The gearbox of a robot vacuum splits level with its motor's axis. This is the upper half: it shuts in the motor and holds the tops of the shafts. Datum: swivel axis at the split, z up, mm.

- Lower half: two points for 2.3 screws, (−11.4, −17) and (24, −2.6).
- Motor: 20.1 wide, 15.1 high, 25 long, along x at y −18; front face at x 7.5 with a 6.1 boss; terminals at the rear.
- Swivel shaft: 2.5, at (0, 0); a gear's hub below ends at z 1.2, and a turning gear begins above at z 5.
- Lay pin: 2, at (0, −10.5), top at z 4; the wheel on it ends at z 1.5. Side load 17 N in a jam.
- Idler pin: 2, fixed upright at (−12, 0), foot at z 1.1.
- Gears inside: radius 7.5 about the swivel axis, 5.5 about the lay pin; a worm 5.9 across on the motor's shaft, from x −5 to 5.
- Greased for life; 200,000 yearly.

A steel shaft turns in this cover, so I mould it in acetal and let the cover itself be the bearing. That saves a bush.

The gear room has a radius of 8.2 mm about the swivel axis and a roof 1.4 mm thick, whose top at z 4.8 leaves 0.2 mm under the gear above. A boss hangs from the roof at the swivel axis down to z 1.7, which makes the bearing 3.1 mm long. Its bore is 2.62 mm, for 0.12 mm of play.

A second boss takes the lay pin in a blind hole, so the pin can't climb out. Even if all 17 N fell on its 2.3 mm of engagement, the pressure would be 17 / (2 × 2.3) = 3.7 MPa. Its lower face also keeps the wheel down with 0.2 mm of play.

The idler pin is pressed into a blind 1.92 mm hole that sets its height, and a rib ties that post to the roof. A higher hump shuts over the motor without a gap, 15.1 / 2 = 7.55 mm high inside, with a half-round seat for its boss and a window for the terminals.

CAD program (CadQuery, mm):

```python
"""Gear cover. The split lies at z = 27.6 here; x and y run from the swivel axis."""

import math
import cadquery as cq

DRAFT = 0.6
CLEAR = 2.6  # for 2.3 self-tapping screws
SEAT_D = 2.5
JOURNAL_PLAY = 0.12
PRESS_BORE = 1.92
SLIP_BORE = 2.05
MODULE = 0.5
WORM_WHEEL_TEETH = 20
PINION_TEETH = 14
OUTPUT_TEETH = 28
PULLEY_TEETH = 24
WORM_D = 5
LAY_Y = -MODULE * (PINION_TEETH + OUTPUT_TEETH) / 2  # lay pin, worm and idler: from the swivel axis
WORM_Y = LAY_Y - (MODULE * WORM_WHEEL_TEETH + WORM_D) / 2
IDLER_X = -MODULE * PULLEY_TEETH
CASE_WALL = 1.4
WORM_Z = 27.6
GEAR_ROOF_Z = 31
FACE_W = 3
LAY_PIN_Z, LAY_PIN_L = 19.6, 12
COVER_SCREWS = [(-11.4, -17), (24, -2.6)]
DRIVE_D = 20.1
DRIVE_FLATS = 15.1
DRIVE_L = 25
DRIVE_BOSS = 6.1
DRIVE_X = 7.5  # its front face
IDLER_PIN_Z = 28.7


def plane(z, x=0, y=0):
    return cq.Workplane("XY", origin=(x, y, z))


def bore(d, z0, z1, at=(0, 0), lead=0):
    """The cutter of a plain hole from z0 to z1, with a lead-in at z0."""
    start = cq.Vector(at[0], at[1], z0)
    way = cq.Vector(0, 0, math.copysign(1, z1 - z0))
    hole = cq.Workplane(obj=cq.Solid.makeCylinder(d / 2, abs(z1 - z0), start, way))
    return hole.union(cq.Workplane(obj=cq.Solid.makeCone(d / 2 + lead, d / 2 - lead / 2, 1.5 * lead, start, way)))


def ear_plate(a, b, width):
    """A round-ended ear from root a to tip b."""
    return (
        plane(WORM_Z, (a[0] + b[0]) / 2, (a[1] + b[1]) / 2)
        .slot2D(math.dist(a, b) + width, width, math.degrees(math.atan2(b[1] - a[1], b[0] - a[0])))
        .extrude(CASE_WALL)
    )


def gear_room(z1, grow=0):
    width = 2 * (DRIVE_X - CASE_WALL + grow)
    y0, y1 = -4, WORM_Y - 1
    neck = plane(WORM_Z, 0, (y0 + y1) / 2).slot2D(y0 - y1 + width, width, 90).extrude(z1 - WORM_Z, taper=DRAFT)
    return (
        plane(WORM_Z)
        .circle(MODULE * OUTPUT_TEETH / 2 + 1.2 + grow)
        .extrude(z1 - WORM_Z, taper=DRAFT)
        .union(neck)
    )


def motor_bay(z1, grow=0):
    outline = (
        cq.Sketch()
        .rect(DRIVE_L + 0.4 + 2 * grow, DRIVE_D + 0.3 + 2 * grow)
        .vertices()
        .fillet(0.3 + grow)
    )
    return (
        plane(WORM_Z, DRIVE_X + DRIVE_L / 2 + 0.1, WORM_Y)
        .placeSketch(outline)
        .extrude(z1 - WORM_Z, taper=DRAFT)
    )


top, hump, ear = GEAR_ROOF_Z + CASE_WALL, WORM_Z + DRIVE_FLATS / 2, WORM_Z + CASE_WALL
idler, lay = (IDLER_X, 0), (0, LAY_Y)
boss_z = WORM_Z + FACE_W / 2 + 0.2
(ax, ay), (bx, by) = COVER_SCREWS

cover = (
    gear_room(top, CASE_WALL)
    .union(motor_bay(hump + CASE_WALL, CASE_WALL))
    .union(plane(WORM_Z, *idler).circle(5.2 / 2).extrude(top - WORM_Z, taper=DRAFT))
    .union(ear_plate(idler, (-7, 0), 5.2))
    .union(ear_plate((-6, ay), (ax, ay), 6))
    .union(ear_plate((bx, -8), (bx, by), 6))
)

# rib from the idler post to the gear room
rib_l = -8 - IDLER_X
cover = cover.union(plane(ear, IDLER_X + rib_l / 2).rect(rib_l, 1.4).extrude(top - 0.5 - ear))

cover = cover.cut(gear_room(GEAR_ROOF_Z)).cut(motor_bay(hump))

# the seat of the motor's boss, and the window for its terminals
boss_seat = (
    cq.Workplane("YZ", origin=(DRIVE_X - 1, WORM_Y, WORM_Z))
    .circle(DRIVE_BOSS / 2 + 0.05)
    .extrude(2, both=True)
)
terminal_window = (
    plane(WORM_Z, DRIVE_X + DRIVE_L + 2, WORM_Y)
    .rect(5, DRIVE_D - 3)
    .extrude(DRIVE_BOSS / 2 + 0.25, taper=2)
)
cover = cover.cut(boss_seat).cut(terminal_window)

cover = (
    cover
    .union(plane(boss_z).pushPoints([lay, (0, 0)]).circle(5 / 2).extrude(GEAR_ROOF_Z - boss_z))
    .union(plane(top, *lay).circle(4.6 / 2).extrude(0.6))
    .cut(bore(SLIP_BORE, boss_z, LAY_PIN_Z + LAY_PIN_L + 0.2, lay, 0.25))  # blind: it shuts the lay pin in
    .cut(bore(SEAT_D + JOURNAL_PLAY, boss_z, top, lead=0.25))
    .cut(bore(PRESS_BORE, top, IDLER_PIN_Z, idler, 0.25))  # blind: the pin stops on its floor
    .cut(plane(WORM_Z).pushPoints(COVER_SCREWS).circle(CLEAR / 2).extrude(CASE_WALL))
)

result = cover
```
